A trigger swings 22° between the two cheeks of a surgical handle, and this screw is its pivot. Depths count from the handle's near face: the trigger's tongue lies from 1.8 to 6.0 mm and is tapped M3.5 × 0.35, and the far face is at 7.8 mm. The near cheek has a 5.0 mm bore, the far cheek a 3.0 mm one, and each cheek stands 0.1 mm clear of the tongue. The screw must stay fast in the tongue, turn in both cheeks and not stand out of either face. In a hard squeeze it carries about 1,050 N across its axis, shared by the cheeks. It is washed and steamed at 134 °C, and 1,500 are needed a year.

The wear belongs in the two cheek bores, so the screw has a journal at each end and its thread between them. The head is 4.96 mm across and 1.65 mm high. It pulls up tight on the tongue's face and runs in the near cheek. Steam-proof thread lock in the tongue keeps the drag of the cheeks from working the screw loose. Beyond the thread a 2.96 mm pilot runs in the far cheek. Both have 0.04 mm of play.

Half the load on the pilot is 525 N over 6.9 mm², or 76 MPa in shear. I turn the screw from 420 stainless, harden it against wear and grind the journals.

A 0.7 mm relief under the head lets the thread end cleanly and the head seat flat. A screw of the full 7.8 mm would be flush with both faces only while the tongue sits midway between the cheeks. The tongue can slide 0.1 mm either way and takes the screw along, so an end could stand 0.1 mm out. I therefore set each end 0.15 mm below its face, which makes the screw 7.5 mm long and keeps both ends at least 0.05 mm under. A driver slot 1 mm wide and 0.6 mm deep leaves 1.05 mm of head beneath it.

The part in CadQuery (millimetres):

```python
"""Pivot screw."""

import cadquery as cq

RUN = 0.04
THICK = 7.8
TONGUE_T = 4.2
HEAD_D = 5
DRIVER_H = 0.6
PIVOT_M = 3.5
PIVOT_RELIEF = 0.7
PILOT_D = 3
DRIVER_W = 1  # as wide as the smallest cutter
END_DROP = 0.15  # each end lies below its face, as the tongue can slide 0.1 either way
HEAD_H = (THICK - TONGUE_T) / 2  # from the handle's face to the tongue


def turned(outline):
    """A solid of revolution about Z from (place, diameter) pairs."""
    return (
        cq.Workplane("XZ")
        .polyline([(d / 2, place) for place, d in outline])
        .close()
        .revolve(360, (0, 0, 0), (0, 1, 0))
    )


head, pilot, relief = HEAD_D - RUN, PILOT_D - RUN, -HEAD_H - PIVOT_RELIEF
screw = turned([(-END_DROP, 0), (-END_DROP, head - 0.2), (-END_DROP - 0.1, head), (-HEAD_H, head), (-HEAD_H, PILOT_D), (relief, PILOT_D), (relief, PIVOT_M),
                (HEAD_H - THICK, PIVOT_M), (HEAD_H - THICK, pilot), (END_DROP + 0.1 - THICK, pilot), (END_DROP - THICK, pilot - 0.2), (END_DROP - THICK, 0)])
screw = screw.cut(cq.Workplane("XY").box(2 * HEAD_D, DRIVER_W, 2 * (END_DROP + DRIVER_H)))

result = screw
```
